Design the link between the upper-arm rotator of a prosthetic arm and the elbow below it. All heights count from the elbow axis. The rotator's hub faces down at 89 mm, 1.5 mm inside a 54 mm mouth; it has a 33 mm centring recess, six M2.5 threads on a 40 mm circle at 40°, 90° and 140° to each side of the front, and two 4 mm dowels on that circle, 20° to each side of the back, standing out 5.5 mm. The elbow's arm offers a flat face 4 mm outboard of the upper arm's axis, with M5 threads 13 mm behind it at 51.5 and 70 mm, each inside a 6.5 mm sleeve that stands out 7 mm. A 5 mm stop pin sits at 31 mm radius, diagonally back and outboard. Wires come down the hub's centre, and a shell is held by two M3 screws from the body side at 82 mm, 9 mm before and behind the axis. In front, the shell bulges inward for the folded forearm: its inner side lies 21 mm before the axis at 78 mm and slopes back to 10 mm behind it at 45.5 mm. An M2 screw from the body side holds a clip for the wires at 68 mm, 1 mm before the axis. The load is 60 N m about either axis, for 10 arms a year.

Two faces at right angles have to be joined stiffly, so this is a disc with a blade under it, milled in one from 7075-T6.

The disc is 54 mm across, with a flat 20.5 mm before the axis to clear the shell. Its top 3 mm are reduced to 48 mm to enter the housing's mouth, and a 32.96 mm pilot centres it in the hub. The two dowels take the torque: 60 / (2 × 0.02) = 1,500 N each, or 68 MPa over 5.5 mm of their length. Their seats are reamed 0.03 mm over size, so the piece slides on in retaining compound.

The blade is 8 mm thick and 33 mm deep where it leaves the disc. Below, its front edge slopes back to the lower screw. Elbow torque bends it with about 45 MPa through the wire slot, and 59 MPa through the upper sleeve hole. The rotator's torque twists it harder: 60,000 / (0.283 × 33 × 8²) = 100 MPa in shear just below the slot. The sleeve holes go right through, so a 10 mm sleeve round each screw locks blade and arm.

A lug on the disc's edge carries the stop pin. The 6.4 mm slot lets the wires leave sideways, and the shell's M3 threads lie in the disc's rim.

The part in CadQuery (millimetres):

```python
"""Upper bracket."""

import math
import cadquery as cq

BEARING_FIT = 0.01
GLUE_GAP = 0.03
HUB_Z, PILOT_L = 3, 2  # the output face, and the driven piece's pilot in the hub
OUTPUT_CIRCLE, OUTPUT_ANGLES = 40, (40, 90, 140, 220, 270, 320)
DOWEL_D = 4
DOWEL_DEPTH = 6.2
DOWEL_ANGLES = (160, 200)
DOWEL_SEAT = DOWEL_D + GLUE_GAP  # reamed in the driven piece, which slides onto the dowels in retaining compound
HUB_D = 48
HUB_PILOT = 33
ROTATOR_Z = 86
ROTATOR_PIN_D, ROTATOR_PIN_R, ROTATOR_PIN_ANGLE = 5, 31, 225  # stop pin
BRACKET_D, BRACKET_FLAT, BRACKET_T, BLADE_T = 54, 20.5, 8, 8
ARM_NECK = (-20.5, -5.5)
ARM_BOLTS, ARM_SLEEVE_D = [(sum(ARM_NECK) / 2, z) for z in (51.5, 70)], 6.5  # each in a dowel sleeve
SHELL_SCREWS_X, BLADE_CLIP = (-9, 9), (1, 68)


def polar(r, angle):
    """The point at r, turned by angle from the first axis toward the second."""
    return r * math.cos(math.radians(angle)), r * math.sin(math.radians(angle))


def circle_of(d, angles):
    return [polar(d / 2, a) for a in angles]


OUTPUT_BOLTS = circle_of(OUTPUT_CIRCLE, OUTPUT_ANGLES)
DOWELS = circle_of(OUTPUT_CIRCLE, DOWEL_ANGLES)
ROTATOR_PIN = polar(ROTATOR_PIN_R, ROTATOR_PIN_ANGLE)
PITCH = {3: 0.5}
CLEAR = {2.5: 2.7}

under, face = ROTATOR_Z - BRACKET_T, ROTATOR_Z + HUB_Z
top = cq.Workplane("XY", origin=(0, 0, face))
Nearest = cq.selectors.NearestToPointSelector

# disc with its flat, and the pilot
flat = (
    cq.Workplane("XY", origin=(BRACKET_FLAT, 0, under))
    .box(20, BRACKET_D, face - under, centered=(False, True, False))
)
disc = (
    cq.Workplane("XY", origin=(0, 0, under))
    .circle(BRACKET_D / 2)
    .extrude(BRACKET_T)
    .union(cq.Workplane("XY", origin=(0, 0, ROTATOR_Z)).circle(HUB_D / 2).extrude(HUB_Z))
    .cut(flat)
    .union(top.circle((HUB_PILOT - 0.04) / 2).extrude(PILOT_L))
)

# lug around the stop pin
lug = (
    cq.Workplane("XY")
    .box(25, 25, BRACKET_T, centered=False)
    .edges("|Z and <X and <Y")
    .fillet(5)
    .translate((ROTATOR_PIN[0] - 5, ROTATOR_PIN[1] - 5, under))
)

# blade with the arm's sleeve holes and the clip hole
blade = (
    cq.Workplane("XZ")
    .polyline([(-21, under), (-21, 45.5), (-11.8, 45.5), (12, 70), (12, under)])
    .close()
    .pushPoints(ARM_BOLTS)
    .circle(ARM_SLEEVE_D / 2)
    .pushPoints([BLADE_CLIP])
    .circle(1)
    .extrude(BLADE_T / 2, both=True)
    .edges(Nearest((-21, 0, 45.5)))
    .fillet(4)
    .edges(Nearest((-11.8, 0, 45.5)) + Nearest((12, 0, 70)))
    .fillet(3)
)

# the wires leave the hub here
wires = (
    cq.Workplane("XY", origin=(-3.2, -3.2, under - 3))
    .box(6.4, 15.2, face + PILOT_L - under + 3, centered=False)
    .edges("|Z")
    .fillet(3.1)
)

part = disc.union(lug).union(blade).cut(wires)
part = (
    part.copyWorkplane(cq.Workplane("XY", origin=(0, 0, ROTATOR_Z)))
    .pushPoints([ROTATOR_PIN])
    .hole(ROTATOR_PIN_D - BEARING_FIT, BRACKET_T)
)
part = part.copyWorkplane(top).pushPoints(OUTPUT_BOLTS).hole(CLEAR[2.5], face - under)
part = part.copyWorkplane(top).pushPoints(DOWELS).hole(DOWEL_SEAT, DOWEL_DEPTH)

# blind threads, drilled two pitches deeper
side = cq.Workplane("XZ", origin=(0, BRACKET_D / 2, under + BRACKET_T / 2))
screws = [(x, 0) for x in SHELL_SCREWS_X]
thread_l = BRACKET_D / 2 - 18
part = (
    part.cut(side.pushPoints(screws).circle(3 / 2).extrude(thread_l))
    .cut(side.pushPoints(screws).circle((3 - PITCH[3]) / 2).extrude(thread_l + 2 * PITCH[3]))
)

result = part
```
